A sewer crawler's tether plugs into this housing on the rear wall of its body. Datum: the joint's centre on that wall, 62 mm above the floor.

- Wall: M10 thread at the centre, 3 mm dowels 12 mm above and below, and four open holes reaching 16 mm from the centre, which must be sealed off.
- Socket: 26 mm square flange, four M3 on a 28 mm circle, back 19 x 8 mm.
- Tether plug body: flange 46.9 x 10 mm, seated 12 mm behind the socket's flange; 3 mm dowel 20.5 mm off the axis.
- Union cap: M52 x 2, with a 54 mm sealed land 5 mm long. Its spigot reaches 20 mm in.
- M12 x 1.5 cable gland, pointing up and 50 degrees sideways, with spanner room.
- Haul: 2.6 kN straight back and 1500 N across, 144 mm behind the housing's open end.
- Stay 25 mm off the floor; 5 m of water.
- 150 a year.

Side pull decides the joint. I make the housing 90 mm long, so 1500 N acts 234 mm from the wall: 351 N m. The neck is 42 mm across and tips on its edge, 20.5 mm from the M10 screw, which then carries 17.1 + 2.6 = 20 kN. The thread of a stainless M10 yields at about 26 kN, but the gland's hole leaves only 7 mm for the head, so it has to be a button head, and that is rated at 80 % of the thread: 21 kN. This is too little: if the neck's edge beds in and bears just 1.5 mm further in, the screw carries 18.5 + 2.6 = 21.1 kN. So a stainless screw won't do; it must be an M10 button head of class 10.9 steel, good for over 40 kN, which stays dry in the sealed housing. A thinner neck would cut that margin.

The screw goes in through the housing's own bore, 18 mm wide for its head. A face O-ring of 34 mm bore surrounds the wall's open holes.

Behind the 52 mm neck, a 62 mm drum holds the plug's seat and the M52 thread, and clears the floor by 31 mm. The thinnest wall, 3.5 mm where the socket's room runs into the neck, sees about 80 MPa, fine for 6061-T6.

It is turned in two chuckings. The socket's pilot and the plug's seat share one, so the contacts meet in line. The gland stands on a milled flat 34 mm long, which gives a spanner room.

CAD program (build123d, mm):

```python
"""Rear housing. z = 0 lies on the body, +z points aft, +y is down."""

from functools import cache
from math import cos, radians, sin, tan
from build123d import *

PITCH = {2: 0.4, 3: 0.5, 4: 0.7, 5: 0.8, 6: 1, 8: 1.25, 10: 1.5}
CLEAR = {2: 2.4, 3: 3.4, 4: 4.5, 5: 5.5, 10: 10.5}
CORD, CORD_GROOVE_W, CORD_GROOVE_H = 1.5, 2, 1.15  # O-rings of 1.5 cord, squeezed 23 %
EDGE = 0.5  # lead-in chamfer
DOWEL_D = 3
DOWEL_SPARE = 1
BOSS_TAP, BOSS_DRILL = 6.5, 7.4  # thread and drill depth of the socket's blind M3 holes
END_SEAL_D = 34
TAIL_SCREW, END_DOWEL_AT, END_DOWEL_L, END_DOWEL_OUT = 10, 12, 8, 3.5  # one screw, driven through its bore, holds the rear housing
TAIL_DOWELS = [(0, END_DOWEL_AT), (0, -END_DOWEL_AT)]
CAMERA_D = 62
WIRE_BORE = 18
NECK_D, NECK_L, DRUM_L = 42, 52, 38
TAIL_L = NECK_L + DRUM_L
TAIL_OUTSIDE = [(NECK_D, 0, EDGE), (NECK_D, NECK_L, -1), (CAMERA_D, NECK_L, 1), (CAMERA_D, TAIL_L, 0.3)]
TAIL_BORE_FROM, TAIL_FLOOR, TAIL_ROOM_D, TAIL_SEAT, TAIL_SEAT_D = 8, 48, 35, 60, 47  # the socket lies on the floor, the plug body on the seat
MOUTH_THREAD = 52
MOUTH_L = 5.5
MOUTH_THREAD_END = 19
MOUTH_END = 22
TAIL_MOUTH_D = 54
PANEL_PCD = 28
PANEL_BACK_D = 19
PANEL_BACK_L = 8
PILOT_END = TAIL_FLOOR - PANEL_BACK_L - 1  # the socket's back is piloted in a 19 H7 bore, turned in one chucking with the plug body's
TAIL_INSIDE = [(CLEAR[TAIL_SCREW], 0), (CLEAR[TAIL_SCREW], TAIL_BORE_FROM), (WIRE_BORE, TAIL_BORE_FROM), (WIRE_BORE, PILOT_END), (PANEL_BACK_D, PILOT_END), (PANEL_BACK_D, TAIL_FLOOR, EDGE),
               (TAIL_ROOM_D, TAIL_FLOOR), (TAIL_ROOM_D, TAIL_SEAT, 0.3), (TAIL_SEAT_D, TAIL_SEAT), (TAIL_SEAT_D, TAIL_L - MOUTH_END, EDGE), (MOUTH_THREAD, TAIL_L - MOUTH_END),
               (MOUTH_THREAD, TAIL_L - MOUTH_L), (TAIL_MOUTH_D, TAIL_L - MOUTH_L), (TAIL_MOUTH_D, TAIL_L, EDGE)]
OUTLET_AT, OUTLET_LEAN, OUTLET_SEAT, OUTLET_FLAT_L = 21, 50, 18.5, 34  # the gland stands on a flat across the neck, where a spanner has room
PLUG_DOWEL_L, PLUG_DOWEL_OUT, PLUG_DOWEL_AT = 12, 8, (0, -20.5)  # it enters before the contacts, and keeps the cap's torque from them
TETHER_D, CAMERA_CABLE_D = 6.3, 4
GLANDS = {"Rear gland": (16, 1.5, 8, 18, 18, TETHER_D + 0.2), "Small gland": (8, 1.25, 6, 11, 18, CAMERA_CABLE_D + 0.2), "Tether gland": (16, 1.5, 8, 20, 26, TETHER_D + 0.2),
          "Outlet gland": (12, 1.5, 6, 14, 17, TETHER_D + 0.2)}


def circle_of(pcd, count, start=0):
    return [(pcd / 2 * cos(radians(start + 360 * k / count)), pcd / 2 * sin(radians(start + 360 * k / count))) for k in range(count)]


def section(outside, inside=None):
    """Half section of a turned piece about z. A corner is (diameter, z); a third number is its chamfer or, if negative, its radius."""
    inside = inside or [(0, outside[0][1]), (0, outside[-1][1])]
    corners = outside + inside[::-1]
    with BuildSketch(Plane.XZ, mode=Mode.PRIVATE) as half:
        with BuildLine():
            Polyline([(c[0] / 2, c[1]) for c in corners], close=True)
        make_face()
        for d, z, size in (c for c in corners if len(c) == 3):
            corner = half.vertices().sort_by_distance((d / 2, z, 0))[0]
            chamfer(corner, size) if size > 0 else fillet(corner, -size)
    return half.sketch


def band(d0, d1, z0, z1):
    """Half section of a ring or groove."""
    return section([(d1, z0), (d1, z1)], [(d0, z0), (d0, z1)])


@cache
def tapped_hole(size, thread, drill, pitch=None):
    """A blind tapped hole down from z = 0, with its drill's point."""
    core = size - (pitch or PITCH[size])
    with BuildPart(mode=Mode.PRIVATE) as hole:
        revolve(section([(0.01, -drill - core / 2 * tan(radians(20))), (core, -drill), (core, -thread), (size, -thread), (size, 0)]), Axis.Z)
    return hole.part


def tap(plane, points, size, thread, drill):
    hole = tapped_hole(size, thread, drill)
    add([plane * Pos(x, y) * hole for x, y in points], mode=Mode.SUBTRACT)


def dowel_holes(plane, points, d, depth):
    with Locations(plane):
        with Locations(points):
            Hole(d / 2, depth)


def end_groove():
    return band(END_SEAL_D + CORD - CORD_GROOVE_W, END_SEAL_D + CORD + CORD_GROOVE_W, 0, CORD_GROOVE_H)


def panel_screws():
    return circle_of(PANEL_PCD, 4, 45)


with BuildPart() as housing:
    revolve(section(TAIL_OUTSIDE, TAIL_INSIDE), Axis.Z)
    revolve(band(MOUTH_THREAD - 2, MOUTH_THREAD + 0.4, TAIL_L - MOUTH_END, TAIL_L - MOUTH_THREAD_END), Axis.Z, mode=Mode.SUBTRACT)
    revolve(end_groove(), Axis.Z, mode=Mode.SUBTRACT)
    dowel_holes(Plane((0, 0, 0), (1, 0, 0), (0, 0, -1)), TAIL_DOWELS, DOWEL_D, END_DOWEL_L - END_DOWEL_OUT + DOWEL_SPARE)
    dowel_holes(Plane.XY.offset(TAIL_SEAT), [PLUG_DOWEL_AT], DOWEL_D, PLUG_DOWEL_L - PLUG_DOWEL_OUT + DOWEL_SPARE)
    tap(Plane.XY.offset(TAIL_FLOOR), panel_screws(), 3, BOSS_TAP, BOSS_DRILL)
    with Locations(Rot(0, 0, -90 - OUTLET_LEAN) * Plane((OUTLET_SEAT, 0, OUTLET_AT), (0, 0, 1), (1, 0, 0)).location):
        Box(OUTLET_FLAT_L, NECK_D, NECK_D / 2, align=(Align.CENTER, Align.CENTER, Align.MIN), mode=Mode.SUBTRACT)
        Hole(GLANDS["Outlet gland"][0] / 2, OUTLET_SEAT - 3)

result = housing.part
```
